The rear end piece of a servo motor carries a bearing, a resolver and two connectors. From its joint with a 50 mm square housing (bore 45.2 mm, M2.5 threads at ±21.5, ±14 mm), a 22 × 7 mm bearing starts 6 mm forward and floats on a wave washer 1.5 mm high. The resolver, 36.83 mm across, lies 6 to 22 mm back; three 5.2 mm wide clamps hold it, with M2 screws 20.6 mm from the axis. Connector feet, 25 mm square with M2.5 holes 19.8 mm apart, sit 30 mm above the axis, 13 mm to each side and 13 mm back. A cover with M3 screws on a 35 mm square closes the rear, with a sponge gasket in a recess of its own. Power and thermal leads come from the winding, which ends 7.5 mm forward (its thermal switch 4 mm forward), and stay apart from the resolver. Each bundle passes through the metal in a silicone sleeve 5 mm across. The earth lead from the power connector ends on this piece, in a ring terminal under an M3 × 5 screw with a toothed washer. The bearing brings 32 N radially and 60 N axially. Build 1,500 a year, proof against water jets.

I start from a slice of solid 6063-T6 extrusion, whose section already has the raised seat for the connectors. Turning from both sides makes the coaxial fits.

The bearing sits in a 26 mm hub that reaches 6.5 mm forward into the housing, just short of the winding, which saves length. Its pocket is 22.01 mm, so the outer ring can slide. A 2 mm wall backs the washer, and the resolver's 36.86 mm seat opens to the rear, where it can be trimmed.

Round the hub runs a trough for the leads and the switch. From it a 4.8 mm hole climbs at 45 degrees into each 16 mm port, walled off from the resolver. It grips the leads' sleeve. An M3 thread in the trough's floor, where the metal stays bare of paint, takes the earth screw. The resolver's own leads use an 8 mm channel from the rear.

Each clamp has a pocket that stops it turning and a ledge level with the resolver's rim. The spigot and both ports have O-ring grooves, and the cover's gasket seals on the flat rear face. The body is 25.5 mm long.

The model, in CadQuery:

```python
"""Rear shield. z = 0 is the joint with the housing; z points forward, and y up to the connectors.

Names that end in _X count from the motor's front mounting face, 92 mm ahead of the joint.
"""

import cadquery as cq
from math import cos, radians, sin, tan

FLANGE_T = 7
LEAD_IN = 0.5
EDGE = 0.3
BODY = 50
HOUSING_L = 85
CORNER_D = 60
REAR_BORE = 45.2
SPIGOT_L, SPIGOT_PLAY = 5, 0.03
CORD, RING_GROOVE_W, RING_GROOVE_H, RING_GROOVE_AT = 1.5, 2, 1.2, 1.5  # O-rings, squeezed by a fifth
SHIELD_L = 25.5
SEAT_H = 30  # connector seat above the axis
COVER_T = 4.5
FOOT_RING_BORE = 18.5  # an O-ring in a groove under each connector
HOUSING_X = -FLANGE_T
SHIELD_X = HOUSING_X - HOUSING_L
M2, M25, M3 = (2, 0.4, 2.4), (2.5, 0.45, 2.9), (3, 0.5, 3.4)
TAP_PAST, DRILL_PAST = 1, 2  # thread and hole beyond a screw's tip
SCREW_NEAR, SCREW_FAR = 14, 21.5
SHIELD_SINK = 6.5
SHIELD_SINK_D = 5
COVER_SCREW_L, COVER_SINK, COVER_SCREW_PITCH = 8, 2.5, 35
FOOT_SCREW_L, FOOT_SCREW_PITCH = 8, 19.8
CLAMP_SCREW_L, EARTH_SCREW_L = 6, 5
REAR_BEARING, REAR_BEARING_X = (8, 22, 7), -86  # 608, floating
FLOAT_PLAY = 0.01
REAR_HUB_D, REAR_HUB_H = 26, 6.5  # narrower than the bore of the end turns
WAVE_GAP = 1.5
REAR_BEARING_END_X = REAR_BEARING_X - REAR_BEARING[2]
RESOLVER_L = 16
RESOLVER_X = -98
RESOLVER_SEAT = 36.86
RESOLVER_RELIEF_D, WALL_T, WALL_HOLE = 29, 2, 13
CLAMP_R, CLAMP_ANGLES, CLAMP_POCKET_W = 20.6, (20, 160, 250), 5.7
CLAMP_T = 1.5
LEDGE_AT, LEDGE_H, LEDGE_R = 1.6, 0.5, 1.6  # each clamp bridges from a ledge to the resolver's rim, and its screw pulls between them
CONE_FITTED = 0.5
CHANNEL_D, CHANNEL_Y, CHANNEL_Z, CHANNEL_L = 8, 9, 18, 15  # for the resolver's own leads
TROUGH_D, TROUGH_FLOOR = 40.6, 1.5
TROUGH_R = (TROUGH_D + REAR_HUB_D) / 4
PORT_D, PORT_DEPTH = 16, 10
LEAD_HOLE_D, LEAD_HOLE_Z, LEAD_SLANT, LEAD_HOLE_PAST = 4.8, 14, 45, 2  # a straight hole from the trough up into each port, walled off from the resolver
LUG_T = 0.5
LOCK_WASHER_T = 0.4
EARTH_ANGLE = 200
ELBOW_X, ELBOW_Y = -105, 13
FOOT_T = 2.5


def polar(r, angle):
    return r * cos(radians(angle)), r * sin(radians(angle))


def corners(a, b):
    return [(a, b), (-a, b), (-a, -b), (a, -b)]


SHIELD_SCREWS = corners(SCREW_FAR, SCREW_NEAR)
COVER_SCREWS = corners(COVER_SCREW_PITCH / 2, COVER_SCREW_PITCH / 2)
FOOT_SCREWS = corners(FOOT_SCREW_PITCH / 2, FOOT_SCREW_PITCH / 2)
CLAMPS = [polar(CLAMP_R, angle) for angle in CLAMP_ANGLES]
EARTH_POINT = polar(TROUGH_R, EARTH_ANGLE)
COVER_GRIP = COVER_SCREW_L - (COVER_T - COVER_SINK)
FOOT_GRIP = FOOT_SCREW_L - FOOT_T
CLAMP_GRIP = CLAMP_SCREW_L - CONE_FITTED - CLAMP_T - LEDGE_H
EARTH_GRIP = EARTH_SCREW_L - LUG_T - LOCK_WASHER_T
POCKET_Z = REAR_BEARING_END_X - WAVE_GAP - SHIELD_X
RESOLVER_Z = RESOLVER_X - SHIELD_X
LEDGE_Z = RESOLVER_Z - RESOLVER_L
CLAMP_Z = LEDGE_Z + LEDGE_H
PORT_Z = ELBOW_X - SHIELD_X
FOOT_RING_R = (FOOT_RING_BORE + CORD) / 2 + 0.2


def turned(points):
    """A round piece from the (radius, z) points of its half section."""
    return cq.Workplane("XZ").polyline(points).close().revolve(360, (0, 0, 0), (0, 1, 0))


def tapped_holes(places, thread, grip):
    """Blind tapped holes below the points of a workplane: thread, tap drill and its point."""
    d, pitch, _ = thread
    core, tapped, drilled = (d - pitch) / 2, grip + TAP_PAST, grip + DRILL_PAST
    hole = turned([(0, 0), (d / 2, 0), (d / 2, -tapped), (core, -tapped), (core, -drilled), (0, -drilled - core * tan(radians(31)))]).val()
    return places.eachpoint(lambda place: hole.moved(place), True)


def spigot(bore, z, way):
    """Outline of a spigot with its O-ring groove and lead-in, from its root at z."""
    r, groove = (bore - SPIGOT_PLAY) / 2, bore / 2 - RING_GROOVE_H
    near, far = RING_GROOVE_AT, RING_GROOVE_AT + RING_GROOVE_W
    steps = [(r, 0), (r, near), (groove, near), (groove, far), (r, far), (r, SPIGOT_L - LEAD_IN), (r - LEAD_IN, SPIGOT_L)]
    return [(radius, z + way * along) for radius, along in steps]


def rear(points, z=-SHIELD_L):
    """Points on a workplane that faces backwards, where local y points down."""
    plane = cq.Plane(origin=(0, 0, z), xDir=(1, 0, 0), normal=(0, 0, -1))
    return cq.Workplane(plane).pushPoints([(x, -y) for x, y in points])


hub, pocket, seat = REAR_HUB_D / 2, (REAR_BEARING[1] + FLOAT_PLAY) / 2, RESOLVER_SEAT / 2
shield = (
    cq.Workplane("XY").rect(BODY, BODY).extrude(-SHIELD_L)
    .intersect(cq.Workplane("XY").circle(CORNER_D / 2).extrude(-SHIELD_L))
    .union(cq.Workplane("XY").center(0, SEAT_H / 2).rect(BODY, SEAT_H).extrude(-SHIELD_L))
    .union(turned([(0, 0), *spigot(REAR_BORE, 0, 1), (hub, SPIGOT_L), (hub, REAR_HUB_H), (0, REAR_HUB_H)]))
)
shield = shield.cut(turned([  # bearing pocket, wall and resolver seat
    (0, REAR_HUB_H), (pocket + LEAD_IN, REAR_HUB_H), (pocket, REAR_HUB_H - LEAD_IN), (pocket, POCKET_Z),
    (WALL_HOLE / 2, POCKET_Z), (WALL_HOLE / 2, POCKET_Z - WALL_T), (RESOLVER_RELIEF_D / 2, POCKET_Z - WALL_T),
    (RESOLVER_RELIEF_D / 2, RESOLVER_Z), (seat, RESOLVER_Z), (seat, LEAD_IN - SHIELD_L), (seat + LEAD_IN, -SHIELD_L),
    (0, -SHIELD_L)]))

trough = cq.Workplane("XY", origin=(0, 0, TROUGH_FLOOR))  # trough for the leads
shield = shield.cut(trough.circle(TROUGH_D / 2).circle(hub).extrude(SPIGOT_L))
for side in (-1, 1):
    lead_hole = cq.Plane(  # z points from the trough to the port
        origin=(side * CHANNEL_Y, LEAD_HOLE_Z, TROUGH_FLOOR),
        xDir=(1, 0, 0),
        normal=(0, sin(radians(LEAD_SLANT)), -cos(radians(LEAD_SLANT))),
    )
    shield = shield.cut(cq.Workplane(lead_hole).workplane(offset=-LEAD_HOLE_PAST).circle(LEAD_HOLE_D / 2).extrude(SHIELD_L))
shield = shield.cut(tapped_holes(trough.pushPoints([EARTH_POINT]), M3, EARTH_GRIP))

# the resolver's lead outlet slides in along this channel
shield = shield.cut(rear([(CHANNEL_Y, CHANNEL_Z)]).circle(CHANNEL_D / 2).extrude(-CHANNEL_L))
shield = shield.cut(rear(SHIELD_SCREWS).circle(M25[2] / 2).extrude(-SHIELD_L))
shield = shield.cut(rear(SHIELD_SCREWS).circle(SHIELD_SINK_D / 2).extrude(-SHIELD_SINK))
shield = shield.cut(tapped_holes(rear(COVER_SCREWS), M3, COVER_GRIP))

# pockets that keep the resolver's clamps from turning
clamp_pocket = (
    cq.Workplane("XY", origin=(CLAMP_R / 2, 0, LEDGE_Z))
    .slot2D(CLAMP_R + CLAMP_POCKET_W, CLAMP_POCKET_W)
    .extrude(-SHIELD_L)
)
ledge = (
    cq.Workplane("XY", origin=(CLAMP_R + LEDGE_AT - CLAMP_R / 4, 0, LEDGE_Z))
    .rect(CLAMP_R / 2, CLAMP_POCKET_W - 0.2)
    .extrude(LEDGE_H)
    .edges("|Z")
    .fillet(LEDGE_R)
)
for angle in CLAMP_ANGLES:
    shield = shield.cut(clamp_pocket.rotate((0, 0, 0), (0, 0, 1), angle))
    shield = shield.cut(ledge.rotate((0, 0, 0), (0, 0, 1), angle))
shield = shield.cut(tapped_holes(rear(CLAMPS, CLAMP_Z), M2, CLAMP_GRIP))

connector_seat = cq.Workplane(cq.Plane(origin=(0, SEAT_H, PORT_Z), xDir=(1, 0, 0), normal=(0, 1, 0)))
ports = [(-ELBOW_Y, 0), (ELBOW_Y, 0)]
shield = (
    shield.copyWorkplane(connector_seat)
    .pushPoints(ports)
    .cskHole(PORT_D, PORT_D + 2 * EDGE, 90, PORT_DEPTH)
)
shield = shield.cut(
    connector_seat.pushPoints(ports)
    .circle(FOOT_RING_R + RING_GROOVE_W / 2)
    .circle(FOOT_RING_R - RING_GROOVE_W / 2)
    .extrude(-RING_GROOVE_H)
)
foot_screws = [(port_x + x, y) for port_x, _ in ports for x, y in FOOT_SCREWS]
shield = shield.cut(tapped_holes(connector_seat.pushPoints(foot_screws), M25, FOOT_GRIP))

result = shield
```
